- Joins the left leg of a walking toy to its drive link. The child pulls the leg off here to build other toys, at 10 to 25 N.
- Datum: hip axis; x out from the robot's middle, (y back, z up).
- Drive link, x 18.4 to 23.1: a tenon 3.0 mm wide and 5.8 mm high (z -4.2 to 1.6) between two pegs 2.4 mm across at y ±4, the whole turned 6.2° about the hip. The link's shoulders are at x 18.4.
- Shin: two pegs 2.2 mm across at (-9.9, -12.0) and (-4.8, -11.0), a permanent fit. The shin leaves a gap from x 20.4 to 23.1.
- On one foot the robot's 0.91 N acts at x 0 and bends the hip sideways. The foot reaches 8.8 mm past the middle and must not sag.
- 200,000 a year.

Two duties clash at the hip: it must come off by hand and yet not wobble. The pegs' grip serves both: the child pulls it off at 10 to 25 N, and the bending needs only 4.1 N.

The mortise has 0.06 mm of play at each end of the tenon. The mouldings scatter by 0.1 mm, so with only 0.02 mm at each end a mortise can come out 0.06 mm too tight, and that leg jams or doesn't go home.

With this play the mortise can't take the bending. The lead-ins leave 4.1 mm of the 4.7 mm of depth to bear, so on the tenon alone the leg could tilt 1.7 degrees, and the foot's inner end, 30 mm away, would drop 0.9 mm. The round pegs alone, with 0.1 mm of play, would let it drop 0.7 mm. The pegs' grip takes the bending, by keeping the hub on the link's shoulders. Their lower edge is 5 mm below the pegs, and the weight hangs on the ribs at the pegs' tips, at x 22.6. So this takes 0.91 N x 22.6 mm / 5 mm = 4.1 N, and the grip must be at least 10 N anyway. If it gave, the foot would drop 0.7 mm, as on the pegs alone.

The peg sockets hold the leg on and keep it from tilting. They clear the pegs by 0.1 mm, and three ribs grip the last millimetre. I estimate a pull of 19 N, to be tested.

The shin's gap allows a 2.5 mm plate. A hub on its inner face makes up the 4.7 mm and stands on the link's shoulders. The shin's pegs get tight ribbed sockets, since they stay. It is moulded in ABS and pulls along x.

The model, in CadQuery:

```python
"""Left thigh."""

import math
import cadquery as cq

DRAFT = 1.0
RIB_DRAFT = 0.6
SNUG, CRUSH = 0.04, 0.2  # a peg's socket is so much too small, across its flats and over its ribs (twice the moulding's scatter)
PLUG_PLAY, PLUG_RIB = 0.1, 1.0  # a socket that is unplugged for the other forms clears its peg, and its ribs grip so much of the peg's length
LEAD_IN, BLEND = 0.3, 0.5
GUIDE = (1.8, -16.5)
HIP_SEAT_X, HIP_X, HIP_PEG_D, HIP_PITCH = 18.4, 20.6, 2.4, 4
HIP_TENON_W, HIP_TENON_Z, TENON_PLAY = 3, (-4.2, 1.6), 0.06  # the tenon stands across the row of pegs; its play is at each end, in all more than the moulding's scatter, so the leg goes home
SHIN_LEAN = 13
ANKLE = (-4.8, -42)
KNEE_PEGS = [(1.8, 30.4), (7, 30.2)]
KNEE_PEG_D = 2.2
THIGH_TOP = [(-7.2, -4, 4), (-7.2, 2.2, 1), (6.8, 3.6, 1), (7.4, -1.5, 2), (2.8, -8, 3)]  # about the hip
THIGH_HUB = [(-6.6, -2.4, 1), (-6.6, 2.1, 1), (6.4, 3.4, 1), (6.8, -1.4, 1), (3.2, -5.6, 2), (-2, -6, 2)]
THIGH_KNEE = [(9.6, 27.6, 1.5), (-0.4, 27.8, 1.5), (-0.4, 33.5, 2)]
THIGH_T = 2.5


def turned(point, angle, about=(0, 0)):
    """A point of an outline, turned about the origin and then moved to about."""
    c, s = math.cos(math.radians(angle)), math.sin(math.radians(angle))
    return (about[0] + point[0] * c - point[1] * s, about[1] + point[0] * s + point[1] * c, *point[2:])


def slope(angle):
    return math.tan(math.radians(angle))


def contour(x, outline, inset=0):
    """The wire at x round a clockwise outline of (y, z, corner radius), with every side drawn in by inset."""
    spots = [cq.Vector(p[0], p[1], 0) for p in outline]
    ways = [(b - a).normalized() for a, b in zip(spots, spots[1:] + spots[:1])]
    arcs = []
    for k, (spot, given) in enumerate(zip(spots, outline)):
        before, after = ways[k - 1], ways[k]
        bend = math.atan2(before.cross(after).z, before.dot(after))
        radius = given[2] + inset * math.copysign(1, bend)
        corner = spot + cq.Vector(0, 0, -1).cross(before + after) * (inset / (1 + before.dot(after)))
        reach = radius * math.tan(abs(bend) / 2)
        middle = corner + (after - before).normalized() * (radius * (1 / math.cos(bend / 2) - 1))
        arcs.append((corner - before * reach, middle, corner + after * reach))
    wire = cq.Workplane("YZ", origin=(x, 0, 0)).moveTo(arcs[-1][2].x, arcs[-1][2].y)
    for first, middle, last in arcs:
        wire = wire.lineTo(first.x, first.y).threePointArc((middle.x, middle.y), (last.x, last.y))
    return wire.close().val()


def pad(outline, start, end, draft, inset=0):
    """An outline drawn out from start to end, narrowing by the draft."""
    taper = abs(end - start) * slope(draft)
    return cq.Workplane(obj=cq.Solid.makeLoft([contour(start, outline, inset), contour(end, outline, inset + taper)], True))


def socket(body, at, peg_d, start, end, snug=SNUG):
    """A hexagonal hole with a lead-in. Its flats steady the peg, a sharp rib on every other flat crushes on it and still grips
    where the hole comes out large, and the corners take what is crushed, so the boss doesn't split."""
    flat, crest = (peg_d - snug) / 2, (peg_d - CRUSH) / 2
    side, foot = flat * slope(30), 1.5 * (flat - crest)
    third = [(flat, -side), (flat, -foot), (crest, 0), (flat, foot), (flat, side)]
    points = [turned(p, 120 * k + 30) for k in range(3) for p in third]
    hole = cq.Workplane("YZ", origin=(start, *at)).polyline(points).close().extrude(end - start)
    mouth = math.hypot(flat, side) + 0.05
    lead_in = cq.Solid.makeCone(mouth, mouth - 0.4, 0.4, cq.Vector(start, *at), cq.Vector(1, 0, 0))
    return body.cut(hole).cut(cq.Workplane(obj=lead_in))


def plug_socket(body, at, peg_d, peg_length, start, end):
    """A socket whose flats only guide the peg. Its ribs are cut back to grip the peg's tip alone, so a child's hand plugs and unplugs it."""
    clearance = (
        cq.Workplane("YZ", origin=(start, *at))
        .polygon(6, (peg_d + PLUG_PLAY) / math.cos(math.radians(30)))
        .extrude(peg_length - PLUG_RIB)
    )
    return socket(body, at, peg_d, start, end, -PLUG_PLAY).cut(clearance)


GUIDE_TILT = math.degrees(math.atan2(GUIDE[0], -GUIDE[1]))


def in_leg(point):
    """A place on the shin, measured from the hip of the upright leg."""
    return turned(point, SHIN_LEAN, ANKLE)


def make_left_thigh():
    """Plate with a hub for the leg link's tenon and pegs. The mortise clears the tenon. The pegs hold the leg on, and their grip keeps the hub on the link's shoulders against the bending."""
    half_w = HIP_TENON_W / 2 + 0.05
    low, high = HIP_TENON_Z[0] - TENON_PLAY, HIP_TENON_Z[1] + TENON_PLAY
    mortise = [turned((u, v, 0.6), GUIDE_TILT) for u, v in [(-half_w, low), (-half_w, high), (half_w, high), (half_w, low)]]
    knee = [in_leg(p) for p in KNEE_PEGS]
    outline = [*THIGH_TOP, *map(in_leg, THIGH_KNEE)]
    top = HIP_X + THIGH_T

    body = pad(outline, HIP_X, top, DRAFT).faces(">X").edges().fillet(BLEND)
    body = body.union(pad(THIGH_HUB, HIP_X, HIP_SEAT_X, DRAFT))
    body = body.cut(pad(mortise, HIP_SEAT_X, top, RIB_DRAFT))
    body = body.cut(pad(mortise, HIP_SEAT_X, HIP_SEAT_X + 0.4, 45, inset=-LEAD_IN))
    for side in (1, -1):
        body = plug_socket(body, turned((side * HIP_PITCH, 0), GUIDE_TILT), HIP_PEG_D, top - HIP_SEAT_X, HIP_SEAT_X, top)
    for at in knee:
        body = socket(body, at, KNEE_PEG_D, HIP_X, top)
    return body


result = make_left_thigh()
```
